The underside of a benchtop machine needs a cover that keeps fingers and dirt away from the wiring. Nothing stands on it; it carries itself and a few loose cables.

Datum: x from the middle, y back from the cabinet's front. The cover lies against the flat underside of a welded steel frame.

- Room: x = ±698, from the front cover's lip at y = 70 to the back panel at y = 743. The back panel's lower edge is 0.5 mm above the frame's underside.
- The frame has M4 threads at x = 0 and ±560, y = 166.5 and 606.5, and at x = ±280, y = 723.
- Four foot bosses, 30 mm across with a weld bead round them, stand 4 mm down from the frame at x = ±560, y = 110 and 663.
- The whole machine may weigh at most 300 kg, so spare weight where the load allows.
- Indoor use, wiped with 70% ethanol; 150 a year.

With no load but its own weight, the floor can be a plain flat sheet: 1395 x 671 x 2 mm, laser cut from aluminium and powder coated. It weighs about 5 kg, where steel of the same thickness would weigh almost 15 kg.

The widest span is 560 mm, between the middle and outer rows of screws. A 2 mm strip resting on two supports that far apart sags 1.4 mm under its own weight, so no folds or ribs are needed.

The sheet stays 0.5 mm inside the frame at each side and 2 mm behind the front cover's lip, so it does not push against the covers.

Round each foot boss is a 42 mm hole. It leaves 6 mm all round the collar, so the weld bead cannot hold the sheet off the frame. The collars stand 2 mm below the sheet.

The eight screw holes are 5 mm for M4, which allows for 0.5 mm of error in the welded frame.

The model, in FreeCAD:

```python
"""Floor. The origin is in the middle, 386.5 mm behind the cabinet's front; z = 0 is the underside and z = 2 lies against the frame."""

import FreeCAD as App
import Part
from FreeCAD import Vector


def spots(xs, ys):
    return [Vector(x, y, 0) for x in xs for y in ys]


def pair(half, middle=0):
    return [middle - half, middle + half]


WIDTH, DEPTH = 1420, 745
FASCIA_LIP = 70
SURROUND_T = 12
FOOT_X = 560
FOOT_Y = 110
STEM_D = 12
HALF = WIDTH / 2
TUBE = 40
SHEET_T = 2
FRAME_X, FRAME_Y = HALF - SURROUND_T, (30, DEPTH - SHEET_T)
MID_Y = sum(FRAME_Y) / 2
FRAME_D = FRAME_Y[1] - FRAME_Y[0]
LONG_Y = pair((FRAME_D - TUBE) / 2, MID_Y)
FOOT_BOSS = (30, 4, 20, 16, STEM_D)
FEET = spots(pair(FOOT_X), pair(MID_Y - FOOT_Y, MID_Y))
FLOOR_AT = Vector(0, MID_Y, 0)
FLOOR_SCREWS = [FLOOR_AT + spot for spot in spots((-FOOT_X, 0, FOOT_X), pair(220)) + spots(pair(FOOT_X / 2), [LONG_Y[1] - MID_Y])]


def holes(places, d, depth, origin):
    """Cylinders to cut away as holes, up along z from each place; origin is where the piece stands among these places."""
    return [Part.makeCylinder(d / 2, depth, place - origin) for place in places]


x0, x1 = pair(FRAME_X - 0.5)
y0, y1 = FASCIA_LIP + 2 - MID_Y, FRAME_D / 2
floor = Part.makeBox(x1 - x0, y1 - y0, SHEET_T, Vector(x0, y0, 0))
corners = [e for e in floor.Edges if abs(e.CenterOfMass.z - SHEET_T / 2) < 1e-6]
floor = floor.makeFillet(2, corners)
floor = floor.cut(
    holes(FLOOR_SCREWS, 5, SHEET_T, FLOOR_AT)
    + holes(FEET, FOOT_BOSS[0] + 12, SHEET_T, FLOOR_AT)
)

result = floor
Part.show(result)
```
